This part carries a mower's electronics behind the seat and closes their plastic cover from the front.

Datum: rear face, on the centreline, at ground level; sizes as y/z, left positive.

- Level screw pairs, middle and spacing: computer 120/1055, 204 (M5). The rest M4: receivers ±88/885, 94; modem 204/885, 90; switch 0/951, 94; inertial sensor −200/885, 58; relays ±112/955, 94.
- Board: six pressed 4.2 mm posts about −135/1058, at 0 and ±90 by ±45.
- Sensor bracket: M5, ±15/870.
- Cover: M6, ±279/908 and ±279/1069. Its 26 mm sealing rim reaches z 1147, and drops to z 734 within y ±116.
- Cable grommets: 56 mm, ±200/955.
- Lamps: M8, ±352/790.
- Beacon and aerial: M12 studs upright at z 1154, y −252 and 230, 39 and 25 mm forward.
- Supports: 20 mm tubes from ahead at ±308/1122 and ±308/790.
- About 7 kg, vibration, rain. 20 a year.

Every unit needs an accurate hole in one flat face, and the cover needs that same face to seal on. A single 3 mm sheet of S235, laser cut and folded, gives both, and its support tubes can be welded on.

A flat sheet 596 mm wide would drum, so three edges are folded forward, away from the seal. The top flange is 80 mm deep and doubles as the shelf for beacon and aerial. The side flanges are 34 mm deep, and their outer faces at y ±298 just touch the upper tubes, which are welded along them.

Below the flanges an ear runs out to y ±368 on each side. It holds the lamp, and the lower tube butts against its front. A tongue down to z 734 backs the lowest part of the seal.

Units and cover are screwed on from the rear, and nobody should have to hold a nut in front, behind the seat. Their holes are therefore sized for pressed-in nuts, and the board's six are reamed to 4.2 mm for its posts.

The model, in FreeCAD:

```python
"""Back plate. x runs forward, y to the left, z up; the origin is on the ground, 283 ahead of the plate's rear face."""

import math
import FreeCAD as App
import Part
from FreeCAD import Vector

LEFT, RIGHT = 1, -1
SIDES = (LEFT, RIGHT)
CLEAR = {3: 3.4, 4: 4.5, 5: 5.5, 6: 6.6, 8: 9, 10: 11, 12: 13, 16: 17}
CLINCH = {4: (5.4, 7.9, 2), 5: (6.4, 8.7, 2), 6: (8.7, 11, 4)}  # self-clinching nuts: hole, body, height
BACK_X, BACK_T, BACK_HALF, BACK_TOP = -283, 3, 298, 1154
HOUSING_SCREWS = [(s * 279, z) for s in SIDES for z in (908, 1069)]
LIDAR_SCREW = 15
BEACON_AT, WHIP_AT, LAMP_AT = (-244, -252), (-258, 230), (352, 790)
CHIN_SCREW_Z = 870
BACK_FOOT_Z = 758
TONGUE_HALF, TONGUE_Z = 116, 734  # the tongue: half its width, and its lower edge
BOARD_AT = (-135, 1058)
BOARD_HOLES = [(x, s * 45) for x in (-90, 0, 90) for s in SIDES]
LOOM_Y = 200
LOOM_Z = 955
LOOM_HOLE_D = 56
UNITS = {"Computer": (190, 120, 70, 5), "GNSS receiver": (80, 56, 28, 4), "Modem": (76, 56, 26, 4), "Network switch": (80, 78, 32, 4), "Inertial sensor": (44, 44, 24, 4),
         "Safety relay": (80, 56, 40, 4), "Stop receiver": (80, 56, 28, 4),
         "Inverter": (126, 90, 52, 5), "Contactor box": (200, 120, 58, 5), "Converter": (140, 100, 44, 5), "Radar": (76, 76, 20, 4), "Lever sensor": (30, 24, 20, 4)}
EAR = 14
HOUSING_UNITS = [("Computer", 120, 1055), ("GNSS receiver", 88, 885), ("GNSS receiver", -88, 885), ("Modem", 204, 885), ("Network switch", 0, 951), ("Inertial sensor", -200, 885),
                 ("Safety relay", -112, 955), ("Stop receiver", 112, 955)]


def rounded_wire(points, radii):
    """Straight runs between the points, with an arc at each point that has a radius."""
    edges, ends = [], []
    for k, (p, r) in enumerate(zip(points, radii)):
        if r:
            a, b = (points[k - 1] - p).normalize(), (points[(k + 1) % len(points)] - p).normalize()
            half = math.acos(a.dot(b)) / 2
            ends.append((p + a * (r / math.tan(half)), p + (a + b).normalize() * (r / math.sin(half) - r), p + b * (r / math.tan(half))))
        else:
            ends.append((p,))
    for k, end in enumerate(ends):
        if len(end) == 3:
            edges.append(Part.Arc(*end).toShape())
        following = ends[(k + 1) % len(ends)][0]
        if (following - end[-1]).Length > 1e-6:
            edges.append(Part.LineSegment(end[-1], following).toShape())
    return Part.Wire(edges)


def outline(points, plane):
    """A face on the plane through corners (x, y) or (x, y, radius)."""
    face = Part.Face(rounded_wire([Vector(p[0], p[1], 0) for p in points], [p[2] if len(p) > 2 else 0 for p in points]))
    face.Placement = plane
    return face


def strip(path, t, r, plane):
    """The section of bent sheet. The path is one face, the metal lies to its left, and r is the inside radius."""
    ways = [Vector(b[0] - a[0], b[1] - a[1], 0).normalize() for a, b in zip(path, path[1:])]
    near, far = [], []
    for p, before, after in zip(path, [ways[0], *ways], [*ways, ways[-1]]):
        turn = before.cross(after).z
        shift = Vector(-before.y - after.y, before.x + after.x, 0) * (t / (1 + before.dot(after)))
        radii = (0, 0) if abs(turn) < 1e-9 else (r + t, r) if turn > 0 else (r, r + t)
        near.append((p[0], p[1], radii[0]))
        far.append((p[0] + shift.x, p[1] + shift.y, radii[1]))
    return outline(near + far[::-1], plane)


def holes(d, points, plane):
    """Cylinders for holes right through the sheet at the plane."""
    axis = plane.Rotation.multVec(Vector(0, 0, 1))
    return [Part.makeCylinder(d / 2, 20, plane.multVec(Vector(x, y, -10)), axis) for x, y in points]


def ear_holes(unit, centre):
    return [(centre[0] + s * (UNITS[unit][0] + EAR) / 2, centre[1]) for s in SIDES]


rear = App.Placement(Vector(BACK_X, 0, 0), App.Rotation(Vector(1, 1, 1), 120))  # x along Y, y along Z
top = App.Placement(Vector(0, 0, BACK_TOP), App.Rotation())
half = [(BACK_HALF - 8, BACK_TOP - 8), (BACK_HALF - 8, 810), (LAMP_AT[0] + 16, 810, 14), (LAMP_AT[0] + 16, 770, 14), (BACK_HALF - 8, 770), (BACK_HALF - 18, BACK_FOOT_Z),
        (TONGUE_HALF, BACK_FOOT_Z, 3), (TONGUE_HALF, TONGUE_Z, 3)]

plate = outline([*half, *[(-p[0], *p[1:]) for p in half[::-1]]], rear).extrude(Vector(BACK_T, 0, 0))
side_flanges = strip([(BACK_X + 34, BACK_HALF), (BACK_X, BACK_HALF), (BACK_X, -BACK_HALF), (BACK_X + 34, -BACK_HALF)], BACK_T, 4,
                     App.Placement(Vector(0, 0, 826), App.Rotation())).extrude(Vector(0, 0, BACK_TOP - 12 - 826))
top_flange = strip([(BACK_X + 80, BACK_TOP), (BACK_X, BACK_TOP), (BACK_X, 1100)], BACK_T, 4,
                   App.Placement(Vector(0, BACK_HALF - 8, 0), App.Rotation(Vector(1, 0, 0), 90))).extrude(Vector(0, -2 * (BACK_HALF - 8), 0))
part = plate.multiFuse([side_flanges, top_flange]).removeSplitter()

cutters = holes(CLINCH[6][0], HOUSING_SCREWS, rear)
cutters += holes(CLEAR[8], [(s * LAMP_AT[0], LAMP_AT[1]) for s in SIDES], rear)
cutters += holes(LOOM_HOLE_D, [(s * LOOM_Y, LOOM_Z) for s in SIDES], rear)
for unit, y, z in HOUSING_UNITS:
    cutters += holes(CLINCH[UNITS[unit][3]][0], ear_holes(unit, (y, z)), rear)
cutters += holes(4.2, [(BOARD_AT[0] + u, BOARD_AT[1] + v) for u, v in BOARD_HOLES], rear)
cutters += holes(CLINCH[5][0], [(s * LIDAR_SCREW, CHIN_SCREW_Z) for s in SIDES], rear)
cutters += holes(CLEAR[12], [BEACON_AT, WHIP_AT], top)

result = part.cut(cutters).removeSplitter()
Part.show(result)
```
